We need the small gear on a hobby servo that rolls a drone's camera. The servo gives 0.33 N m steadily and 1 N m at stall, at 350°/s; the camera must turn five times slower. Its partner is a black-anodised aluminium sector of a 90-tooth wheel: module 0.8, 20° pressure angle, 5 mm wide, with its centre 43.2 mm from the servo's axis. Take the end of the servo's shaft as datum. The sector reaches from 2.4 mm behind it to 2.6 mm in front. The shaft has a standard 25-tooth spline, 5.9 mm across and 3.8 long, with an M3 thread 6 mm deep in its end. Movement is small, constant and back and forth, outdoors, with little or no grease. Yearly need: 100.

A ratio of five gives 18 teeth, and 0.8 × (18 + 90) / 2 = 43.2 mm confirms the centres. At stall the teeth carry 1 / 0.0072 = 139 N. Over the sector's 5 mm width that is about 139 / (5 × 0.8 × 0.31) = 112 MPa at the root, and a third of it in steady work.

Brass C360 bears that. It runs well against the sector's anodised teeth with little grease, and it takes a fine spline cleanly. Bare aluminium would wear against brass and corrode when wet, so the sector must be replaced once bare metal shows on its teeth. The blank is turned, then rotary-broached, as the socket is blind, and hobbed.

The gear is 6 mm wide and starts 1 mm behind the sector, so the full 5 mm stays in mesh. The spline socket is 3.4 mm deep and leaves about 3.2 mm of brass under the teeth. The other 2.6 mm has a plain 3.4 mm hole, so an M3 × 8 screw clamps the gear and reaches 5.4 mm into the shaft.

A spline that runs right to the socket's floor can't be broached cleanly, as it leaves no room for the chips. The socket therefore has a groove at its floor, 6.2 mm across and 0.8 mm wide, turned before broaching. That leaves 3.1 mm of brass under the teeth at the groove, and 2.6 mm of spline. At stall the spline carries 1 / 0.0028 = 357 N, or about 357 / (25 × 0.25 × 2.6) = 22 MPa on its flanks, which brass bears easily.

The model, in CadQuery:

```python
"""Roll pinion. z = 0 is its face toward the servo, 3.4 mm behind the end of the servo's shaft; z points away from the servo."""

import math
import cadquery as cq

CLEAR = {2: 2.2, 2.5: 2.7, 3: 3.4, 4: 4.5}  # clearance holes
SPLINE_D = 5.9
SPLINE_ROOT = 5.4
SPLINE_TEETH = 25
SPLINE_GRIP = 3.4
SPLINE_PLAY = 0.02
SPLINE_RELIEF = (6.2, 0.8)  # groove at the socket's floor, for the broach's chips: across, wide
MODULE_M = 0.8
PINION_TEETH = 18
BACKLASH = 0.05
PINION_W = 6


def polar(radius, degrees):
    return radius * math.cos(math.radians(degrees)), radius * math.sin(math.radians(degrees))


def spline_points(play=0):
    """The 25-tooth spline of a standard servo."""
    return [polar((SPLINE_ROOT if k % 2 else SPLINE_D) / 2 + play, 180 * k / SPLINE_TEETH) for k in range(2 * SPLINE_TEETH)]


def gear(teeth):
    """Involute spur teeth of 20 degrees, one of them on +x."""
    pitch = MODULE_M * teeth / 2
    base, root, tip = pitch * math.cos(math.radians(20)), pitch - 1.25 * MODULE_M, pitch + MODULE_M
    involute = lambda r: math.tan(math.acos(base / r)) - math.acos(base / r)
    start = max(base, root)
    flank = [(r, math.degrees((math.pi * MODULE_M / 2 - BACKLASH) / (2 * pitch) + involute(pitch) - involute(r))) for r in (start, (start + tip) / 2, tip)]
    wheel = cq.Workplane("XY").moveTo(*polar(root, -flank[0][1]))
    for k in range(teeth):
        middle = 360 * k / teeth
        rising = [polar(r, middle - half) for r, half in flank]
        falling = [polar(r, middle + half) for r, half in reversed(flank)]
        if k > 0:
            wheel = wheel.lineTo(*polar(root, middle - flank[0][1]))
        if root < start:
            wheel = wheel.lineTo(*rising[0])
        wheel = wheel.threePointArc(rising[1], rising[2]).lineTo(*falling[0]).threePointArc(falling[1], falling[2])
        if root < start:
            wheel = wheel.lineTo(*polar(root, middle + flank[0][1]))
    return wheel.close()


socket = cq.Workplane("XY").polyline(spline_points(SPLINE_PLAY)).close().extrude(SPLINE_GRIP)
relief = (
    cq.Workplane("XY")
    .workplane(offset=SPLINE_GRIP - SPLINE_RELIEF[1])
    .circle(SPLINE_RELIEF[0] / 2)
    .extrude(SPLINE_RELIEF[1])
)

pinion = (
    gear(PINION_TEETH)
    .extrude(PINION_W)
    .cut(socket)
    .cut(relief)
    .faces(">Z")
    .workplane(origin=(0, 0, 0))
    .hole(CLEAR[3])
)

result = pinion
```
